Seven infrared sensors look out from this housing on a robot's top deck, at 0, ±30, ±60 and ±90° from the front. From the body's axis on the deck, they are centred 25 mm up with their backs at radius 37.8. Each is 29.5 mm high, 13.5 mm deep and 8.4 mm wide at its nose, with ears 1.5 mm thick and two screws 37 mm apart, one above the other, which also hold a black mask outside: 44 mm high, with a crossbar 26.8 × 10 mm. The deck offers four M3 screws at radius 47, 45° and 135° to each side of the front, and 3.6 mm holes at radius 51.75, 105° to each side. A 64 × 56 mm circuit board hangs inside, 24 mm up, by four 2.2 mm tapping screws: two 10 mm to each side and 10 mm ahead of the axis, two 17 mm to each side and 24 mm behind it. On top stands a 49 mm lamp with a camera, held by M2.5 screws 11.5 mm to each side. The camera's lead passes down the middle; the lamp's 3 mm peg enters the roof 11.5 mm ahead of it, and the lamp's socket, 7.9 × 4.5 mm, 11.5 mm behind. The camera's viewpoint, 139 mm up, must see the deck's rim at radius 90. Hands lean with 150 N. Yearly need: 20.

A drum 108 mm across and 50 mm high just takes the 44 mm masks. At its edge the camera's line of sight is 55 mm up, so the view stays free.

It is printed in ABS on its roof, in 0.3 mm layers to shorten a long print. The wall is 4.5 mm thick. A groove at half height takes the masks' crossbars, with a flat behind each, and leaves at least 2 mm of wall. Windows and mask slots are cut at all twelve 30° stations, of which the rear five stay empty. Blocks behind the wall back the sensors' ears, so the long screws clamp against something solid.

Four bosses with M3 inserts take the deck's screws. Two pegs, set a little behind the middle, let the turret onto the deck only one way round. Posts from the roof carry the circuit board. The roof is 2.2 mm thick, and 3 mm over the middle 40 mm, where the camera's screws pull. With the roof on the printer's bed, the four bosses and the blocks beyond the windows start in mid-air, up to 10 mm in from the wall, so they are printed on supports.

The part in CadQuery (millimetres):

```python
"""Turret."""

import math
import cadquery as cq

PLAY = 0.2  # a side, between printed pieces
LEAD = 0.4  # lead-in and edge break
CLEAR = {2: 2.2, 2.2: 2.4, 2.5: 2.8, 2.9: 3.2, 3: 3.4, 4: 4.5}  # clearance holes
PILOT = {2.2: 1.7, 2.9: 2.3}  # for tapping screws
INSERT_L = {2: 4, 2.5: 4, 3: 6, 4: 6}  # heat-set inserts, d + 1 across
INSERT_ROOM = 2  # under an insert
INSERT_BOSS_D = 8
PEG_D, PEG_H = 3, 3  # locating pegs
TOP_Z = 107
TOP_T = 6
TOP_FACE = TOP_Z + TOP_T
BOSS_D = 6.5
BOSS_HOLE_L = 7
PH_PITCH = 2
PH3 = (PH_PITCH * 3 + 1.9, 4.5)
TURRET_D, TURRET_H, TURRET_BORE, ROOF_T = 108, 50, 99, 2.2  # bore and roof
MAST_SEAT_D, MAST_SEAT_T = 40, 3  # the roof is thicker under the camera's screws
TURRET_TOP = TOP_FACE + TURRET_H
TURRET_SCREW_R, TURRET_BOSS_H, TURRET_BEARINGS, TURRET_PEGS = 47, 12, (45, 135, 225, 315), (105, 255)
SENSOR_STEP = 30
SENSOR_HOLES = 37
SENSOR_L = 29.5
HOOD_W = 8.4
EAR_T = 1.5
FACET_R, SENSOR_R = 51.5, 37.8  # the floor of the band's groove, the sensors' backs: each plug clears the next sensor
CROSS_H = 44
BAND_H = 10
SENSOR_BOARD_Z = TOP_FACE + 24
SENSOR_BOARD_HOLES = [(side * x, y) for side in (1, -1) for x, y in ((10, -10), (17, 24))]
CAMERA_WAY_D = 13
LIGHT_POSTS = [(-11.5, 0), (11.5, 0)]
LIGHT_PEG = (0, -11.5)
LIGHT_BOARD_SOCKET = (0, 11.5)


def polar(r, angle):
    return r * math.cos(math.radians(angle)), r * math.sin(math.radians(angle))


def round_body(r, bearing):
    """The place at that radius and bearing from the front."""
    return polar(r, bearing - 90)


middle, inside = TURRET_H / 2, TURRET_H - ROOF_T
screws = [round_body(TURRET_SCREW_R, b) for b in TURRET_BEARINGS]
pegs = [round_body((TURRET_D + TURRET_BORE) / 4, b) for b in TURRET_PEGS]

turret = (
    cq.Workplane("XY")
    .circle(TURRET_D / 2)
    .extrude(TURRET_H)
    .edges(">Z")
    .chamfer(LEAD)
    .cut(cq.Workplane("XY").circle(TURRET_BORE / 2).extrude(inside))
    .union(cq.Workplane("XY", origin=(0, 0, TURRET_H)).circle(MAST_SEAT_D / 2).extrude(-MAST_SEAT_T))
)

# posts for the sensor board
posts = cq.Workplane("XY", origin=(0, 0, SENSOR_BOARD_Z - TOP_FACE)).pushPoints(SENSOR_BOARD_HOLES)
turret = turret.union(posts.circle(BOSS_D / 2).extrude(TURRET_TOP - SENSOR_BOARD_Z))
post_holes = cq.Workplane("XY", origin=(0, 0, SENSOR_BOARD_Z - TOP_FACE)).pushPoints(SENSOR_BOARD_HOLES)
turret = turret.cut(post_holes.circle(PILOT[2.2] / 2).extrude(BOSS_HOLE_L))

# bosses for the deck's screws and the sensors' ears, and two pegs
ear_r = SENSOR_R + EAR_T
turret = (
    turret.union(cq.Workplane("XY").pushPoints(screws).circle(INSERT_BOSS_D / 2).extrude(TURRET_BOSS_H))
    .union(
        cq.Workplane("XY")
        .polarArray((ear_r + FACET_R) / 2, 0, 360, 360 // SENSOR_STEP)
        .rect(FACET_R - ear_r, HOOD_W - 2 * PLAY)
        .extrude(TURRET_H)
    )
    .union(cq.Workplane("XY").pushPoints(pegs).circle(PEG_D / 2).extrude(-PEG_H))
    .faces("<Z")
    .edges()
    .chamfer(LEAD)
)

# the band's groove runs all round, with a flat behind each cross
groove = (
    cq.Workplane("XY", origin=(0, 0, middle))
    .transformed(rotate=(0, 0, SENSOR_STEP / 2))
    .circle(TURRET_D)
    .polygon(360 // SENSOR_STEP, 2 * FACET_R / math.cos(math.radians(SENSOR_STEP / 2)))
    .extrude(BAND_H / 2 + PLAY, both=True)
)
turret = turret.cut(groove)

opening = (
    cq.Workplane("XZ", origin=(0, -FACET_R, middle))
    .rect(HOOD_W + 2 * PLAY, CROSS_H + 2 * PLAY)
    .extrude(TURRET_D / 2 - FACET_R + 1)
    .union(
        cq.Workplane("XZ", origin=(0, -SENSOR_R, middle))
        .rect(HOOD_W + 2 * PLAY, SENSOR_L + 2 * PLAY)
        .extrude(TURRET_D / 2 - SENSOR_R)
    )
    .union(
        cq.Workplane("XZ", origin=(0, -SENSOR_R, middle))
        .pushPoints([(0, way * SENSOR_HOLES / 2) for way in (-1, 1)])
        .circle(CLEAR[2.9] / 2)
        .extrude(TURRET_D / 2 - SENSOR_R)
    )
)
for bearing in range(0, 360, SENSOR_STEP):
    turret = turret.cut(opening.rotate((0, 0, 0), (0, 0, 1), bearing))

turret = turret.cut(
    cq.Workplane("XY").pushPoints(screws).circle((3 + 1) / 2).extrude(INSERT_L[3] + INSERT_ROOM)
)

# ways through the roof
roof = cq.Plane(origin=(0, 0, TURRET_H - MAST_SEAT_T))
turret = (
    turret.cut(cq.Workplane(roof).circle(CAMERA_WAY_D / 2).extrude(MAST_SEAT_T))
    .cut(
        cq.Workplane(roof)
        .center(*LIGHT_BOARD_SOCKET)
        .rect(PH3[0] + 3, PH3[1] + 2)
        .extrude(MAST_SEAT_T)
        .edges("|Z")
        .fillet(1)
    )
    .cut(cq.Workplane(roof).pushPoints(LIGHT_POSTS).circle(CLEAR[2.5] / 2).extrude(MAST_SEAT_T))
    .cut(cq.Workplane(roof).center(*LIGHT_PEG).circle(PEG_D / 2 + PLAY).extrude(MAST_SEAT_T))
)

result = turret
```
